A small brushed motor drives the gearbox of a robot car through a crown gear, and this pinion sits on the motor's shaft. Distances count from the front of the motor's can, along the shaft.

- Shaft: steel, 2 mm, knurled, 9.4 mm long. The can's nose takes up the first 1.6 mm.
- Crown gear: acetal, 24 teeth, module 0.5, 20°, for a 3:1 reduction. Its teeth cross the shaft's line from 8.15 to 9.25 mm. Their tips lie 1.65 mm and their roots 2.7 mm from the shaft's axis.
- On the opposite side another gear passes 3.1 mm from the axis.
- The crown gear's hub begins at 12.1 mm.
- 9600 rpm in grease, with 0.003 N m at most; the pinion must not slip or split.
- 40,000 a year.

Splitting is the risk. A 3:1 reduction against 24 teeth leaves 8 teeth of module 0.5, and at their root only 0.52 mm of wall surrounds the shaft. The tooth force is small: 0.003 / 0.002 = 1.5 N.

I mould it in nylon PA6, which stretches without cracking and is unlike the acetal crown gear. The bore is 1.96 mm, 0.04 mm under the shaft, so the wall is stretched by 2% and the knurl bites. A ring gate fills the pinion evenly, so no weld line weakens that wall.

A profile shift of +0.3 thickens the teeth at their feet, which so few teeth need. The tip radius is 2.6 mm, 0.1 mm short of the crown gear's roots and 0.5 mm from the gear opposite.

Only about 1 mm of the length meshes. The pinion is still 5 mm long, for grip on the shaft. A lead-in at the bore starts it straight.

The model, in FreeCAD:

```python
"""Motor pinion. z = 0 is the end with the lead-in, which sits 4.7 mm from the front of the motor's can; +z points away from the motor."""

import math
import FreeCAD as App
import Part
from FreeCAD import Vector

PINION_GRIP = 0.04
LEAD_IN = 0.3
MODULE, PRESSURE_ANGLE, SHIFT, BACKLASH = 0.5, 20, 0.3, 0.1
MOTOR_FORM = (SHIFT, 1.2, 0.95)
MOTOR_TEETH = 8
MOTOR_PINION_L = 5
MOTOR_SHAFT_D = 2


def polar(radius, degrees):
    return Vector(radius * math.cos(math.radians(degrees)), radius * math.sin(math.radians(degrees)), 0)


def half_tooth(teeth, shift, radius, module=MODULE):
    """Half the angle that an involute tooth takes up at this radius, in degrees."""
    angle, pitch = math.radians(PRESSURE_ANGLE), module * teeth / 2
    thickness = module * (math.pi / 2 + 2 * shift * math.tan(angle)) - BACKLASH / 2
    there = math.acos(min(pitch * math.cos(angle) / radius, 1))
    return math.degrees(thickness / (2 * pitch) + math.tan(angle) - angle - math.tan(there) + there)


def spur(teeth, form, module=MODULE):
    """A spur gear's outline with a tooth on +x."""
    pitch, (shift, over, under) = module * teeth / 2, form
    root, tip = pitch - module * under, pitch + module * over
    start = max(root, pitch * math.cos(math.radians(PRESSURE_ANGLE)))
    flank = [(r, half_tooth(teeth, shift, r, module)) for r in (start, 0.6 * start + 0.4 * tip, tip)]
    foot, land, step = flank[0][1], flank[-1][1], 360 / teeth
    edges = []
    for k in range(teeth):
        mid = k * step
        if start > root:
            edges.append(Part.makeLine(polar(root, mid - foot), polar(start, mid - foot)))
        edges.append(Part.Arc(*[polar(r, mid - angle) for r, angle in flank]).toShape())
        edges.append(Part.makeLine(polar(tip, mid - land), polar(tip, mid + land)))
        edges.append(Part.Arc(*[polar(r, mid + angle) for r, angle in reversed(flank)]).toShape())
        if start > root:
            edges.append(Part.makeLine(polar(start, mid + foot), polar(root, mid + foot)))
        edges.append(Part.makeLine(polar(root, mid + foot), polar(root, mid + step - foot)))
    return Part.Face(Part.Wire(edges))


def bore(diameter, length):
    """A gear's bore up from z = 0, with a lead-in at its foot."""
    radius = diameter / 2
    lead_in = Part.makeCone(radius + LEAD_IN / 2, radius, LEAD_IN)
    return lead_in.fuse(Part.makeCylinder(radius, length - LEAD_IN, Vector(0, 0, LEAD_IN)))


pinion = spur(MOTOR_TEETH, MOTOR_FORM).extrude(Vector(0, 0, MOTOR_PINION_L))
pinion = pinion.cut(bore(MOTOR_SHAFT_D - PINION_GRIP, MOTOR_PINION_L))

result = pinion
Part.show(result)
```
